A robot identifies each rack of pipette tips by a barcode on the rack's end wall. This part carries the code.

The wall is smooth white PP. Measured up from the deck at its foot, it is flat from 0.4 to 8.0 mm, and it is flat for 75 mm along its length. The printed code is 35 × 5 mm and needs a blank margin at both ends. It goes on at the factory, before the rack is packed, then passes through electron-beam sterilising and up to five years at room temperature. It must not lift at the edges when a gloved hand brushes it. We use 200,000 a year.

A 35 × 5 code on a flat strip 7.6 high leaves little choice of height. I make the label 40 × 6.5: that gives 2.5 mm of blank at each end of the code and 0.75 above and below. Centred on the 8 mm wall, it stays 0.35 clear of the curve at the wall's foot, where an edge would start to lift.

It is self-adhesive paper, 0.1 thick, cut on a steel-rule die. The corners are rounded to 1 mm, because a sharp corner is the first to catch on a glove. Adhesion after irradiation and ageing is to be tested.

The part in CadQuery (millimetres):

```python
"""Label, drawn lying flat with its adhesive face at Z = 0. The origin is its centre, which sits 4 mm above the deck on the wall."""

import cadquery as cq

LABEL_L, LABEL_H, LABEL_T, LABEL_R = 40, 6.5, 0.1, 1  # barcode label

label = (
    cq.Workplane("XY")
    .rect(LABEL_L, LABEL_H)
    .extrude(LABEL_T)
    .edges("|Z")
    .fillet(LABEL_R)
)

result = label
```
